The valve chamber of a kitchen hand spray is loaded from one side, and this part closes that opening and supports the closing spring. From the block's flat side face, which is 23 mm wide, the opening has a recess 16.4 mm across and 2 mm deep for a 14 x 1.5 mm O-ring, then an M16x1 thread down to 8 mm. The spring is 11 mm across, pushes with up to 112 N and needs its seat 2 mm outside the face; a 6 mm stem moves inside it and comes to 1.6 mm outside the face. Water reaches 10 bar and 80 °C, the part must come out with a spanner when seals are changed, and 3,000 are needed a year.

Because the spring's seat lies outside the block, the plug has to be a hollow cap. It is turned from 18 mm hexagon brass bar and chromed, since its head shows.

The pocket is 11.5 mm wide and runs 9 mm deep from the inner end, so its floor is 2 mm beyond the block's face. The head is 4 mm high, which leaves a 2 mm end wall and 0.4 mm between floor and stem at full stroke.

The head's flat face seats on the block and sets the depth. Under it a 14 mm neck gives the O-ring a 1.2 mm gap, 20% squeeze, and the M16x1 thread follows to 7 mm. The neck's wall is only 1.25 mm, but its 50 mm² carry 211 N of water and 112 N of spring, about 6.5 MPa. Corners of 20.8 mm stay within the block's face.

CAD program (FreeCAD, mm):

```python
"""Valve plug."""

import math

import FreeCAD as App
import Part
from FreeCAD import Vector

M16F = (16, 1)
BLOCK_X0 = -24
PLUG_AF = 18
PLUG_THREAD = 8
PLUG_SEAL_DEPTH = 2
SPRING_D = 11
SPRING_X = -26

end = 1 - PLUG_THREAD
over, edge = PLUG_AF / math.cos(math.pi / 6), 0.05 * PLUG_AF
face_d = PLUG_AF - 0.4

# Hexagon head, its corners chamfered at the top by a cone
profile = Part.makePolygon([
    Vector(0, 0, 0),
    Vector(over - face_d / 2, 0, 0),
    Vector(over - face_d / 2, 0, 4 - 2 * edge),
    Vector(face_d / 2, 0, 4),
    Vector(0, 0, 4),
    Vector(0, 0, 0),
])
cone = Part.Face(profile).revolve(Vector(0, 0, 0), Vector(0, 0, 1), 360)
corners = [
    Vector(over / 2 * math.cos(i * math.pi / 3), over / 2 * math.sin(i * math.pi / 3), 0)
    for i in range(6)
]
hexagon = Part.Face(Part.makePolygon(corners + corners[:1]))
head = hexagon.extrude(Vector(0, 0, 4)).common(cone)

# Seal groove under the head, then the thread with its chamfered end
neck = Part.makeCylinder(14 / 2, PLUG_SEAL_DEPTH, Vector(0, 0, -PLUG_SEAL_DEPTH))
thread = Part.makeCylinder(M16F[0] / 2, -PLUG_SEAL_DEPTH - end, Vector(0, 0, end))
end_face = min(thread.Faces, key=lambda f: f.CenterOfMass.z)
thread = thread.makeChamfer(0.7, end_face.Edges)

# Spring pocket, open at the thread's end
pocket = Part.makeCylinder(
    (SPRING_D + 0.5) / 2, BLOCK_X0 - SPRING_X - end, Vector(0, 0, end)
)

result = head.fuse(neck).fuse(thread).cut(pocket).removeSplitter()
Part.show(result)
```
